Each link of a conveyor has two 16 mm rollers hanging beneath it, with upright axes. They need something to straddle, so that the link cannot wander sideways.

All heights are from the floor of a groove in the beam, y from its centre line, x from the middle of a 560 mm section.

1. The groove is 40 mm wide and 10 deep.
2. Roller axes: y = ±13. Rings: z = 10.95 to 21.95, with collar ends down to 10.35.
3. Total side play: 0.03 mm.
4. The link's belly passes at z = 22.5.
5. M5 threads in the floor: y = −13, every 70 mm from x = −245 to 245, for screws 12 mm long.
6. Working loads press straight down and go elsewhere; only steering forces act here, but at every index.
7. Further sections join at both ends. The hall is at 15 to 35 °C.

The need is 240 a year.

Two rollers of 16 mm on axes 26 mm apart leave 10 mm between them. Less the play, the rib is 9.97 mm wide. Constant rolling on a narrow band calls for a hard face, so the rail is tool steel O1, milled, hardened and ground.

The rib rises to 20 mm. That gives the rings about 9 mm of contact and stays 2.5 mm under the link. The foot is 39.97 mm wide, a close fit in the groove, which aligns the rail without dowels. It is 8 mm thick, and the M5 heads sink flush into it, clear of the rollers' collar ends. Under each head 3 mm of steel remains, enough for steering forces.

The finished rail is 559.6 mm long. O1 grows by roughly 0.1 to 0.17% in hardening, here 0.56 to 0.95 mm. That is more than the 0.4 mm gap, and it would move the outer holes by 0.25 to 0.4 mm, with only 0.25 mm of play round their screws. So the length and the hole spacing are milled 0.13% short, 0.7 mm over the whole rail. The gap takes the scatter that is left, about 0.2 mm, and the aluminium beam's greater shrinkage in the cold. Both flanks fall back by 0.1 mm over the last 2 mm, so the joints pass without a knock.

The model, in FreeCAD:

```python
"""Centre rail. Its foot is a close fit in the groove; nose -1 or 1 gives an end section with its lead-in that way."""

import FreeCAD as App
import Part
from FreeCAD import Vector

ROLLER_D = 16
GUIDE_ROLLER_Y = 13
GUIDE_PLAY = 0.03
RAIL_GAP = 0.4  # between sections: their growth in hardening scatters, and the beam shrinks more than they do in the cold
JOINT_LEAD_L, JOINT_LEAD = 2, 0.1  # relief of every running face where two sections meet
LEAD_L, LEAD = 5, 0.5  # roller lead-in
CENTRE_L = 560
CENTRE_SCREW_Y, CENTRE_STEP = 13, 70
CENTRE_HOLES = [((i + 0.5) * CENTRE_STEP - CENTRE_L / 2, -CENTRE_SCREW_Y) for i in range(CENTRE_L // CENTRE_STEP)]
RIB_W, RIB_H = 2 * GUIDE_ROLLER_Y - ROLLER_D - GUIDE_PLAY, 20
FOOT_W = 39.97
FOOT_T = 8
CENTRE_SCREW = 5
CENTRE_HEAD_H = 3
CLEARANCE = {4: 4.5, 5: 5.5, 6: 6.6, 8: 9}
COUNTERBORE = {5: 9.5, 6: 10.5, 8: 15}


def rib_leads(nose):
    """Length and depth of the lead-in at the start and at the end of a centre rail's rib."""
    return [(LEAD_L, LEAD) if end == nose else (JOINT_LEAD_L, JOINT_LEAD) for end in (-1, 1)]


nose = 0

(first_l, first), (last_l, last) = rib_leads(nose)
x, y = (CENTRE_L - RAIL_GAP) / 2, RIB_W / 2
foot = Part.makeBox(2 * x, FOOT_W, FOOT_T, Vector(-x, -FOOT_W / 2, 0))

flank = [(x, y - last), (x - last_l, y), (first_l - x, y), (-x, y - first)]
outline = flank + [(a, -b) for a, b in reversed(flank)]
points = [Vector(a, b, 0) for a, b in outline]
rib = Part.Face(Part.makePolygon(points + points[:1])).extrude(Vector(0, 0, RIB_H))
rail = foot.fuse(rib).removeSplitter()

for hole_x, hole_y in CENTRE_HOLES:
    hole = Part.makeCylinder(CLEARANCE[CENTRE_SCREW] / 2, FOOT_T, Vector(hole_x, hole_y, 0))
    counterbore = Part.makeCylinder(COUNTERBORE[CENTRE_SCREW] / 2, FOOT_T, Vector(hole_x, hole_y, CENTRE_HEAD_H))
    rail = rail.cut(hole).cut(counterbore)

result = rail
Part.show(result)
```
